A coil spring presses the drive wheel of a warehouse vehicle onto the floor by pushing down on a lug of its swinging arm. This part holds the spring from above and ties it to the frame, where an 18 mm boss offers an upright M8 thread. Measured from the boss's top, the lug's upper face is at 20; the lug is 12 thick and has a 16 mm hole on the same axis. It swings 3.1° each way about a level axis 90 to one side and 14 above the boss's top, and the part must end its upward swing there. The spring is 28 outside, 20 inside and 50 long as fitted, and pushes with up to 620 N. Two per vehicle, 300 a year; dusty, dry surroundings.

Everything lies on one axis, so a single turned piece can seat the spring, guide it and stop the lug. Free-cutting steel suits the lathe work, and zinc keeps rust off.

From the boss upward, the piece has three diameters:

- A 13 mm shank passes through the lug's 16 mm hole. The 1.5 of play all round covers the lug's tilt, which shifts the hole by less than 0.5.
- A 19 mm body fills the spring's 20 mm bore and keeps it centred. Its lower shoulder stands 5.4 above the lug. The lug meets its far edge, 99.2 from the hinge inside a small chamfer, at 5.4/99.2, or 3.1°.
- A 28 mm flange, 4 thick, covers the spring's full end.

The whole is 74 long. An 8.5 bore takes one long M8 screw, which clamps the shank onto the boss.

CAD program (CadQuery, mm):

```python
"""Spring guide. Its shank stands on the boss, its flange holds the spring down, and its shoulder ends the wheel's rise."""

import cadquery as cq

SKIRT_Z = 28
PIVOT_Z = 60
SPRING_D = 28
SPRING_L = 50
SPRING_LUG_T = 12
SPRING_Z = PIVOT_Z + SPRING_LUG_T / 2
SPRING_BOSS_L = 18
GUIDE_Z = SKIRT_Z + SPRING_BOSS_L
GUIDE_D, GUIDE_SHANK, GUIDE_BORE, GUIDE_FLANGE_T, GUIDE_GAP = 19, 13, 8.5, 4, 5.4  # the lug rises by this gap, to the guide's shoulder
GUIDE_L = SPRING_Z + SPRING_L + GUIDE_FLANGE_T - GUIDE_Z


def guide_outline():
    shank, body, flange = GUIDE_SHANK / 2, GUIDE_D / 2, SPRING_D / 2
    shoulder, seat = SPRING_Z + GUIDE_GAP - GUIDE_Z, GUIDE_L - GUIDE_FLANGE_T
    return [(shank - 0.3, 0), (shank, 0.3), (shank, shoulder), (body - 0.3, shoulder), (body, shoulder + 0.3), (body, seat), (flange, seat), (flange, GUIDE_L)]


guide = (
    cq.Workplane("XZ")
    .polyline([(0, 0), *guide_outline(), (0, GUIDE_L)])
    .close()
    .revolve(360, (0, 0, 0), (0, 1, 0))
    .faces(">Z")
    .workplane(origin=(0, 0, GUIDE_L))
    .hole(GUIDE_BORE)
)

result = guide
```
